Housing for a six-leaf iris in a microscope objective, 2,000 a year. Heights are from its underside; radii and angles from the optical axis.

It stands in a 15.0 mm bore, clamped lengthwise between a lens cell and a spacer of 13 mm bore. Height up to 10.5 mm. The clamping must not pinch the iris. Light bundle: 5.8 mm.

Inside, a turning ring, 11.75 diameter and 4.5 high, needs 0.1 end play. Its 2.45 mm drive rod points outwards at height 3.8 and swings 30 degrees either side of 0; it must touch nothing here. Below the ring the leaves need 0.45 of height and reach radius 5.4. Their lower pins, 1.12 diameter and 1.0 long, slide radially between radii 3.6 and 4.3, at 45 degrees and every 60 from there. A screwed cover, 13 x 0.5 and 3.0 high, closes the top.

An M1.2 x 2 set screw at 0 degrees, height 0.8, fixes the angle; it must end inside radius 8.9. Smallest cutter: 1 mm.

A cup does it: the wall carries the clamping force past the iris. I turn it from brass, 14.97 mm outside and 9.35 high, then mill the openings and blacken it.

The rod's height centres the turning ring at 3.8, so its underside lies at 1.55. A step there carries it, in an 11.8 mm race. Below the step the leaves get a chamber 11.2 mm wide and 0.45 high. That leaves a 1.1 mm floor, which the 1.0 mm pins can't pass through. Its 6.2 mm bore clears the light.

Six slots, 1.2 mm wide, guide the pins with 0.08 mm of play and suit the 1 mm cutter. They open into the bore.

The cover seats at 6.15, which gives the 0.1 mm end play, and ends 0.2 below the rim, so the spacer presses on the wall only. A relief precedes its thread.

The rod's window is 10.4 x 3.0 mm. A notch 1.3 mm wide, with its floor at radius 6.7, takes the set screw, which then ends at 8.7.

CAD program (OpenSCAD, mm):

```openscad
// Fixed ring.

$fn = 96;

eps = 0.01;

RELIEF_W = 1.2;
EDGE = 0.15;            // broken edge
BORE_D = 15.0;          // centres the whole stack
CELL_D = BORE_D - 0.03;
LEAVES = 6;
LEAF_SPAN = 135;
PIN_HOLE = 1.2;
IRIS_BORE = 6.2;
FLOOR_T = 1.1;
SLOT_TO = 4.6;
CHAMBER_D = 11.2;       // room of the leaves
CHAMBER_H = 0.45;
RACE_D = 11.8;          // the turning ring's seat
TURNING_H = 4.5;
END_PLAY = 0.1;
COVER_THREAD = 13.0;
COVER_H = 3.0;
RACE_AT = FLOOR_T + CHAMBER_H;
COVER_AT = RACE_AT + TURNING_H + END_PLAY;
FIXED_H = COVER_AT + COVER_H + 0.2;
SLOT_ANGLE = -LEAF_SPAN % (360 / LEAVES);
WINDOW_L = 10.4;        // the rod swings clear in it
WINDOW_W = 3.0;
INDEX_D = 1.2;
NOTCH_W = INDEX_D + 0.1;
NOTCH_FLOOR = 6.7;      // the screw is tightened on its floor
ROD_AT = RACE_AT + TURNING_H / 2;

// A cylinder with both edges broken, as [diameter, z] points.
function barrel(d, bottom, top, edge = EDGE) =
    [[d - 2 * edge, bottom], [d, bottom + edge], [d, top - edge], [d - 2 * edge, top]];

// A cup: floor, leaf chamber, race, relief, thread.
FIXED_RING_OUTSIDE = barrel(CELL_D, 0, FIXED_H);
FIXED_RING_BORE = [
    [IRIS_BORE, 0], [IRIS_BORE, FLOOR_T],
    [CHAMBER_D, FLOOR_T], [CHAMBER_D, RACE_AT],
    [RACE_D, RACE_AT], [RACE_D, COVER_AT],
    [COVER_THREAD + 0.1, COVER_AT], [COVER_THREAD + 0.1, COVER_AT + RELIEF_W],
    [COVER_THREAD, COVER_AT + RELIEF_W], [COVER_THREAD, FIXED_H]
];

// The blank of a round piece: its half section, revolved.
module turned(outside, bore) {
    section = concat(outside, [for (i = [len(bore) - 1 : -1 : 0]) bore[i]]);
    rotate_extrude()
        polygon([for (p = section) [p[0] / 2, p[1]]]);
}

// A slot along x, centred, with its length taken between the end centres.
module slot(length, width) {
    hull()
        for (x = [-length / 2, length / 2])
            translate([x, 0])
                circle(d = width);
}

difference() {
    turned(FIXED_RING_OUTSIDE, FIXED_RING_BORE);

    // radial slots for the leaves' lower pins
    for (i = [0 : LEAVES - 1])
        rotate([0, 0, SLOT_ANGLE + i * 360 / LEAVES])
            translate([SLOT_TO / 2, 0, -eps])
                linear_extrude(FLOOR_T + 2 * eps)
                    slot(SLOT_TO, PIN_HOLE);

    // window for the drive rod
    translate([0, 0, ROD_AT])
        rotate([90, 0, 90])
            linear_extrude(CELL_D)
                slot(WINDOW_L - WINDOW_W, WINDOW_W);

    // notch for the index screw, open into the window
    translate([NOTCH_FLOOR, -NOTCH_W / 2, -eps])
        cube([CELL_D, NOTCH_W, ROD_AT + eps]);
}
```
